Front half of a children's drawing robot's head; glossy. Coordinates: x across, y rearward from the seam with the rear half, z up from the table.

Requirements:
- Meet the rear half at y = 0, whose lip enters by 1.5 mm. Two 2.6 mm screws come from behind at (x ±39.5, z 88), entering at y = -23.
- Stand on the base at z = 20; screws rise at (±29.8, -30.8).
- Frame a face window of 66 x 63 mm with a 2.5 mm flange. A board behind it at y = -37 is screwed at z = 36.5 and 111.
- Take half of each 37 mm ear at (x ±52.2, z 98.5), leaning 18 degrees, and the front of a 24 mm button in the roof at y = 6.
- Hold the front ends of the button board's two tabs: x ±29.6 to ±32.1, reaching y = -2.5, 1.6 mm thick from z = 114.9 up.
- Let a 7.6 mm arm rod at z = 55 swing 41 degrees forward about (±20, 14.5) and rise up to 2.4 mm, then stop it: about 95 N. A curved shield of 33.6 mm radius moves with it. No finger may get in.
- Hold a trim strip of 74 x 18 mm, with 2.4 mm pegs at x ±16, and a 15 mm antenna flange at y = -26.5.
- 50,000 a year.

A glossy shell with this many openings, at 50,000 a year, calls for moulded ABS. The wall is 2 mm. Ribs are 1.2 mm thick at the face and meet it with 0.5 mm radii, because thicker roots sink on the outside. Where a rib runs out flat into the curved wall, the program may draw a smaller radius or none; the mould maker cuts 0.5 mm there too. They draw at 0.25 degrees, which leaves 0.8 to 0.9 mm at their rear ends, and the mould is polished along the draw for it. With 1.2 mm at the rear and 0.6 degrees they would reach about 2 mm, the full wall, near the face.

Plain bosses would sink too: those of the two screws from behind would end as solid posts 6 mm across, and those of the face board's two screws would be solid for the last 4 mm, wall included. So the holes of all four run on, 1.6 mm wide, and a groove runs round each foot; both leave 1.4 mm of wall. That gathers 2.3 mm of plastic at the thickest spot, where holes that left 2 mm would gather 2.5 mm. The lowest groove reaches 0.7 mm under the window's flange, where the sloping rim keeps 1.1 mm. The blocks round the base's screws would meet the front wall solid and over 5 mm wide, so they are hollow from below, between screw hole and front wall, with sides and top 1.2 to 1.3 mm thick. The front side of each hollow rises upright, because one that followed the wall, which leans forward, would be about 1.4 mm longer at its top than at its mouth and lock the slide.

Thick places stay in the roof and ahead of the two hollows. The antenna's cup keeps the straight draw from coring the roof ahead of it, which is up to 4 mm thick there, 19 mm wide and for 4 mm in front of the trim strip, and may sink. A strip that reached 4 mm further forward would hide it, but its size is given: that choice is the lead engineer's.

Ahead of each hollow the wall is 1.5 to 2 mm thick at the mouth, but up to 3.5 mm at the top, and may sink there, under the overhang of the face's rim. A core drawn at a slant would follow the wall, but it could leave only after the pin of the screw hole: whether the mark is worth this second movement in the mould is for the lead engineer to choose too.

The window goes in from behind against a rim, so the board's screws clamp it and no child can pull it out. Half the wall is cut back at the seam to take the other half's lip.

Each rod slot is 11.4 mm high and ends at y = -21.2 with 3 mm corners. That end stops the rod, so a forced arm loads the shell there and not the drive. Behind it a blind pocket closes in on the moving shield with 1.7 mm of play, which leaves no way inside for a finger.

On top, a recess 1 mm deep takes the trim strip, and a cup 15.6 mm across takes the antenna's flange. Slides form recess, cup and the screw holes and hollows below; the rest draws straight back.

The part in CadQuery (millimetres):

```python
"""Front shell."""

import math
import cadquery as cq

WALL = 2
DRAFT = 1
LONG_DRAFT = 0.6  # on deep posts, blocks, slots and screw holes
RIB, RIB_DRAFT = 1.2, 0.25  # thickness at the face, from which ribs thin toward the rear
ROOT_R, CORNER_R = 0.5, 1.5  # where ribs and bosses meet a shell, and where two walls meet
BOSS = 5.6
PILOT = 2.1
CORE_D, GROOVE_D, FOOT_WALL = 1.6, 7.4, 1.4  # at a boss's foot: its hole, the groove round it, and the wall that both leave
BOARD = 1.6
FRONT = ((0, 55, -4, 128.5, 62, 3.15, 3), (-8, 54.8, -3.8, 128.3, 62, 3.15, 2.95), (-22, 53.5, -2, 125.5, 62, 3.2, 2.6), (-33, 50, 0, 121.5, 63, 3.3, 2.25),
         (-37.5, 47.5, 7, 119, 65, 3.3, 2.3), (-39, 46.7, 21.5, 118, 67, 3.3, 3.1), (-41, 46.5, 23, 117.5, 68, 3.3, 3.2),
         (-46.5, 45.7, 24, 116.5, 68, 3.3, 3.2), (-48.3, 41.5, 29.5, 112.5, 68, 3.5, 3.5), (-48.5, 37, 37.5, 109, 68, 3.7, 4.2))
CREST = FRONT[-1][0]  # front of the face rim
SEAM_Z = 20
LIP = 1.5  # overlap of the shells; their seam runs over the ears
SHELL_SCREWS = [(x, 88) for x in (-39.5, 39.5)]  # x, z
WELL_END = -23
WINDOW = (33, 42, 105, 66, 3.8, 4.5)  # half width, bottom, top, widest line, fullness above and below
WINDOW_LAP = 2.5
WINDOW_Y = CREST + WALL
FACE_BOARD_Y = -37
FACE_SCREWS = [(0, 111), (0, 36.5)]  # x, z
EAR_D = 37
EAR_FLANGE_D = 41
EAR_AT, EAR_LEAN = (52.2, 98.5), 18  # x, z where its axis leaves the shell
EAR_SUNK = -6.4
EAR_FLANGE_T = 1.4
EAR_WALL, EAR_NOTCH = 1.6, 1  # the middle rib of each shell stands in a notch of the flange
EAR_RIBS, EAR_JAW = (-12.5, 0, 12.5), 3.5  # three ribs of each shell reach under the flange and the wall
STRIP_Y, STRIP_L, STRIP_W, STRIP_R = -26.5, 74, 18, 8
STRIP_SUNK = 1
STRIP_PEGS, STRIP_PEG_D = [(x, STRIP_Y) for x in (-16, 16)], 2.4
ANTENNA_TAIL_D = 3
ANTENNA_FLANGE_D, ANTENNA_FLANGE_T, ANTENNA_SQUEEZE = 15, 2, 0.3  # squeezed between the strip and a cup of the shell
ANTENNA_SEAT_Z, ANTENNA_BOSS_D = 119.3, ANTENNA_FLANGE_D + 0.4
ANTENNA_CUP_Z = ANTENNA_SEAT_Z - ANTENNA_FLANGE_T + ANTENNA_SQUEEZE
BUTTON_Y = 6
LARGE_D = 24
LARGE_FLANGE_Z = 125.4
BUTTON_PLAY = 0.2
KEY_Z = 121.5
KEY_H = 5
BUTTON_BOARD_Z = KEY_Z - KEY_H - BOARD
BUTTON_BOARD_Y = 4
BUTTON_RIB_X, BUTTON_TAB = 30.6, (2.5, 13)  # the board lies between two ribs, with a tab in each
FOOT_PLACES = ((33, -34), (31, 40))  # front and rear
FOOT_OFFSET = 4.5
FEET = [(s * x, y, math.degrees(math.atan2(-math.copysign(1, y), -s))) for x, y in FOOT_PLACES for s in (-1, 1)]  # x, y, way of the screw
FOOT_SCREWS = [(x + FOOT_OFFSET * math.cos(math.radians(a)), y + FOOT_OFFSET * math.sin(math.radians(a))) for x, y, a in FEET]
FRONT_FOOT_SCREWS = [p for p in FOOT_SCREWS if p[1] < 0]
CORNER_BOSS_W, CORNER_BOSS_H = 5.2, 6.5
SHOULDER_X = 20
SHOULDER_Y = 14.5
SHIELD_R = 33.6
BACKING_R = 31.4
SLOT_Y, SLOT_Z, SLOT_R = -21.2, (50.2, 61.6), 3
POCKET_X, POCKET_PLAY = 40, 1.7  # a blind pocket of the front shell shuts the slot ahead of the shield, which tilts up and back
tan, sin, cos = (lambda a, f=f: f(math.radians(a)) for f in (math.tan, math.sin, math.cos))


def spot(axis, u, v, w):
    """The point w along an axis; u and v are the other two coordinates in the order x, y, z."""
    return cq.Vector(*{"x": (w, u, v), "y": (u, w, v), "z": (u, v, w)}[axis])


def post(d, root, tip, at, axis="z", draft=DRAFT):
    """Round bosses or holes, d across at the tip and wider toward the root or mouth."""
    length, way = abs(tip - root), spot(axis, 0, 0, tip - root)
    posts = []
    for u, v in at:
        foot = spot(axis, u, v, root)
        if draft:
            posts.append(cq.Solid.makeCone(d / 2 + length * tan(draft), d / 2, length, foot, way))
        else:
            posts.append(cq.Solid.makeCylinder(d / 2, length, foot, way))
    return cq.Workplane(obj=cq.Compound.makeCompound(posts))


def slab(us, vs, root, tip, axis="z", draft=DRAFT):
    """A rib or pocket that spans us and vs at the tip and is wider toward the root or mouth."""
    (u0, u1), (v0, v1), more = sorted(us), sorted(vs), abs(tip - root) * tan(draft)
    a, b = ([spot(axis, u, v, w) for u, v in ((u0 - g, v0 - g), (u1 + g, v0 - g), (u1 + g, v1 + g), (u0 - g, v1 + g))] for w, g in ((root, more), (tip, 0)))
    sides = [a, b, *([a[k - 1], a[k], b[k], b[k - 1]] for k in range(4))]
    faces = [cq.Face.makeFromWires(cq.Wire.makePolygon(corners, close=True)) for corners in sides]
    return cq.Workplane(obj=cq.Solid.makeSolid(cq.Shell.makeShell(faces)))


def about(middle, size):
    return middle - size / 2, middle + size / 2


def spline(rows, t):
    """The row at t (0 to 1) on the cubic B-spline that the control rows span."""
    spans = len(rows) - 3
    knots = [0, 0, 0, *(k / spans for k in range(spans + 1)), 1, 1, 1]
    first = max(0, min(int(t * spans), spans - 1))
    near = list(rows[first:first + 4])
    for level in (1, 2, 3):
        for j in range(3, level - 1, -1):
            f = (t - knots[first + j]) / (knots[first + j + 4 - level] - knots[first + j])
            near[j] = [a + f * (b - a) for a, b in zip(near[j - 1], near[j])]
    return near[3]


def on_section(row, angle):
    y, half, low, high, mid, above, below = row
    reach, n = (high - mid, above) if sin(angle) > 0 else (mid - low, below)
    r = (abs(cos(angle)) ** n + abs(sin(angle)) ** n) ** (-1 / n)
    return cq.Vector(half * r * cos(angle), y, mid + reach * r * sin(angle))


ROUND = [7.5 * k - 90 for k in range(48)]


def closed(points):
    edge = cq.Edge.makeSpline(points, periodic=True, parameters=list(range(len(points) + 1)))
    return cq.Wire.assembleEdges([edge])


def skin_section(t, inset):
    """The outline at t, moved inward square to the skin."""
    points = []
    for angle in ROUND:
        here = on_section(spline(FRONT, t), angle)
        along = on_section(spline(FRONT, t + 0.001), angle) - on_section(spline(FRONT, t - 0.001), angle)
        across = on_section(spline(FRONT, t), angle + 0.5) - on_section(spline(FRONT, t), angle - 0.5)
        normal = (along if t else cq.Vector(0, -1, 0)).cross(across).normalized()
        moved = here + normal * inset
        points.append(cq.Vector(moved.x, here.y + inset * t, moved.z) if t in (0, 1) else moved)
    return closed(points)


def skin(inset=0):
    """The front half of the body as a solid, inset from the outside."""
    count = 3 * len(FRONT)
    return cq.Solid.makeLoft([skin_section(1 - (1 - k / count) ** 1.3, inset) for k in range(count + 1)])


def prism(outline, depth):
    """An outline that faces along y, extruded by depth."""
    return cq.Workplane(obj=cq.Solid.extrudeLinear(outline, [], cq.Vector(0, depth, 0)))


def window_outline(y, more=0):
    half, low, high, mid, above, below = WINDOW
    row = (y, half + more, low - more, high + more, mid, above, below)
    return closed([on_section(row, angle) for angle in ROUND])


def ear_place(body, side):
    return body.rotate((0, 0, 0), (0, 1, 0), side * (90 - EAR_LEAN)).translate((side * EAR_AT[0], 0, EAR_AT[1]))


def rib_end(tip):
    """Thickness of a rib at its rear end, from which it grows to RIB at the face."""
    return RIB - 2 * (tip - CREST) * tan(RIB_DRAFT)


def ear_ribs(far):
    """In the ear's frame: ribs with a slot for its flange, whose lower jaws reach in under its wall."""
    low = EAR_SUNK - EAR_FLANGE_T
    ribs = cq.Workplane()
    for x in EAR_RIBS:
        reach = lambda d, more: -(math.sqrt((d / 2) ** 2 - x ** 2) + more)
        tip = reach(EAR_D - 2 * EAR_WALL, -0.6)
        ribs = ribs.union(
            slab(about(x, rib_end(tip)), (low - EAR_JAW, 3), far, tip, "y", RIB_DRAFT)
            .cut(slab(about(x, 4), (EAR_SUNK - 0.5, 5), 0, reach(EAR_D, 1 if x else 0.4), "y", LONG_DRAFT))
            .cut(slab(about(x, 4), (low - 0.05, EAR_SUNK + 0.1), 0, reach(EAR_FLANGE_D, 0.9 if x else 0.1 - EAR_NOTCH), "y", LONG_DRAFT))
        )
    return ribs


def slot_pocket(side, far):
    """The blind pocket behind the front end of a rod's slot; its wall, roof and floor close in on the shield."""
    (low, high), shoulder = SLOT_Z, [(side * SHOULDER_X, SHOULDER_Y)]
    corner = lambda edge: abs(edge.tangentAt(0).y) > 0.9 and abs(edge.Center().x) < POCKET_X + 2 * WALL
    outside = slab((side * (POCKET_X + 0.4), side * 60), (low - RIB + 0.1, high + RIB - 0.1), far, -LIP - 0.5, "y", RIB_DRAFT)
    hollow = slab((side * (POCKET_X + RIB + 0.2), side * 62), (low - 0.1, high + 0.1), 0, far, "y", RIB_DRAFT)
    return (
        outside.edges().filter(corner).fillet(CORNER_R + RIB)
        .cut(hollow.edges().filter(corner).fillet(CORNER_R))
        .cut(post(2 * (BACKING_R + POCKET_PLAY), low - 3, high + 3, shoulder, draft=0))
        .cut(post(2 * (SHIELD_R + POCKET_PLAY), low + 0.2, high - 0.2, shoulder, draft=0))
    )


def shell_fittings():
    """Ribs and bosses of the shell, run on into its wall."""
    far = -58
    fittings = cq.Workplane()
    for side in (-1, 1):  # the button board lies in slots
        fittings = fittings.union(slab(about(side * BUTTON_RIB_X, rib_end(-0.5)), (BUTTON_BOARD_Z - 4, 127), far, -0.5, "y", RIB_DRAFT))
    fittings = fittings.cut(slab((-35, 35), (BUTTON_BOARD_Z, BUTTON_BOARD_Z + BOARD + 0.2), 0, BUTTON_BOARD_Y - (BUTTON_TAB[1] / 2 + 0.1), "y", LONG_DRAFT))
    for side in (-1, 1):
        fittings = fittings.union(ear_place(ear_ribs(far), side))
    for x, y in FRONT_FOOT_SCREWS:
        fittings = fittings.union(slab(about(x, CORNER_BOSS_W), (SEAM_Z - 1, SEAM_Z + CORNER_BOSS_H), far, y + CORNER_BOSS_W / 2, "y", LONG_DRAFT))
    return fittings


def rounded(room, edges):
    """The room with its edges rounded by ROOT_R, or by less where a rib runs out too flat for it."""
    for r in (ROOT_R, 0.4, 0.3, 0.2):
        try:
            smooth = room.fillet(r, edges)
            if smooth.isValid():
                return smooth
        except Exception:  # no room for this radius
            continue
    return room


def shell_room(fittings):
    """The room inside the shell, rounded at the roots of its ribs and bosses, one after the other."""
    room = skin(WALL)
    for piece in fittings.solids().vals():
        rest = max(room.cut(piece).clean().Solids(), key=lambda solid: solid.Volume())
        roots = cq.Compound.makeCompound(rest.Edges()).cut(*room.Edges(), *piece.Edges()).Edges()
        room = rounded(rest, roots)
    return cq.Workplane(obj=room)


def seam_openings():
    """The halves of the ear holes, rod slots and large button's hole that lie in the shell."""
    low, high = SLOT_Z
    more = (abs(SLOT_Y) + 3) * tan(LONG_DRAFT)
    openings = [cq.Workplane("XY", origin=(0, BUTTON_Y, LARGE_FLANGE_Z - 2)).circle(LARGE_D / 2 + BUTTON_PLAY).extrude(10)]
    for side in (-1, 1):
        ear = cq.Workplane("XY", origin=(0, 0, EAR_SUNK + 0.1)).circle(EAR_D / 2 + 0.1).extrude(12)
        slot = (
            cq.Workplane("YZ", origin=(side * 45, 0, 0))
            .polyline([(3, low - more), (SLOT_Y, low), (SLOT_Y, high), (3, high + more)])
            .close()
            .extrude(side * 15)
            .faces("<Y").edges("|X").fillet(SLOT_R)
        )
        openings += [ear_place(ear, side), slot]
    return openings


antenna, cup = [(0, STRIP_Y)], ANTENNA_BOSS_D + 3
# the antenna's cup, and the bosses of the face board and of the screws from behind
pads = (
    slab(about(0, cup), (ANTENNA_CUP_Z - 1.5, 128), CREST, STRIP_Y + cup / 2, "y", LONG_DRAFT)
    .faces(">Y").edges("|Z").fillet(cup / 2 - 1)
    .union(post(BOSS - 0.2, CREST, FACE_BOARD_Y, FACE_SCREWS, "y"))
    .union(post(BOSS, CREST, WELL_END, SHELL_SCREWS, "y", LONG_DRAFT))
)
inside = shell_fittings()
for side in (-1, 1):
    inside = inside.union(slot_pocket(side, CREST))

foot_skin = cq.Workplane(obj=skin(FOOT_WALL))
# round the feet of the four bosses
grooves = post(GROOVE_D, FACE_BOARD_Y - 3, CREST, SHELL_SCREWS + FACE_SCREWS, "y", RIB_DRAFT).intersect(foot_skin)
# the bosses' holes run on, so that no foot is solid
bores = (
    post(CORE_D, WELL_END - 7, CREST, SHELL_SCREWS, "y", RIB_DRAFT)
    .union(post(CORE_D, FACE_BOARD_Y - 7, CREST, FACE_SCREWS, "y", RIB_DRAFT))
    .intersect(foot_skin)
)

room = shell_room(inside).union(grooves).cut(pads)
strip = (
    cq.Workplane("XY", origin=(0, STRIP_Y, 100))
    .rect(STRIP_L + 0.2, STRIP_W + 0.2)
    .extrude(35)
    .edges("|Z").fillet(STRIP_R + 0.1)
    .cut(cq.Workplane(obj=skin(STRIP_SUNK)))
)
window = cq.Solid.makeLoft([window_outline(CREST - 0.5, 3), window_outline(WINDOW_Y - 0.5), window_outline(WINDOW_Y + 0.1)], True)

shell = (
    cq.Workplane(obj=skin())
    .cut(room)
    .cut(post(PILOT - 0.1, WELL_END, WELL_END - 8, SHELL_SCREWS, "y", LONG_DRAFT))
    .cut(post(PILOT - 0.1, FACE_BOARD_Y, FACE_BOARD_Y - 7.5, FACE_SCREWS, "y", LONG_DRAFT))
    .cut(prism(skin_section(0, WALL / 2 - 0.05), -LIP - 0.2))  # rebate for the rear shell's lip
    .cut(cq.Workplane(obj=window))
    .cut(prism(window_outline(WINDOW_Y, WINDOW_LAP + 0.1), 3))  # seat of the window
    .cut(strip)
    .cut(post(STRIP_PEG_D + 0.2, 130, 118, STRIP_PEGS, draft=0))
    .cut(post(ANTENNA_BOSS_D + 0.2, 130, ANTENNA_CUP_Z, antenna, draft=LONG_DRAFT))
    .cut(post(ANTENNA_TAIL_D + 0.6, ANTENNA_CUP_Z, ANTENNA_CUP_Z - 2, antenna, draft=0))
)
for opening in seam_openings():
    shell = shell.cut(opening)
shell = (
    shell
    .cut(cq.Workplane("XY", origin=(0, 0, SEAM_Z - 30)).box(130, 130, 30, centered=(True, True, False)))
    .cut(post(PILOT, SEAM_Z, SEAM_Z + CORNER_BOSS_H + 1, FRONT_FOOT_SCREWS, draft=0))
    .cut(bores)
)
# in the blocks of the base's screws, between hole and front wall; upright in front, so that their slide draws straight down
for x, y in FRONT_FOOT_SCREWS:
    shell = shell.cut(slab(about(x, CORNER_BOSS_W - 2 * RIB), (y - 5.3, y - 2.3), SEAM_Z, SEAM_Z + CORNER_BOSS_H - RIB, draft=LONG_DRAFT))

result = shell
```
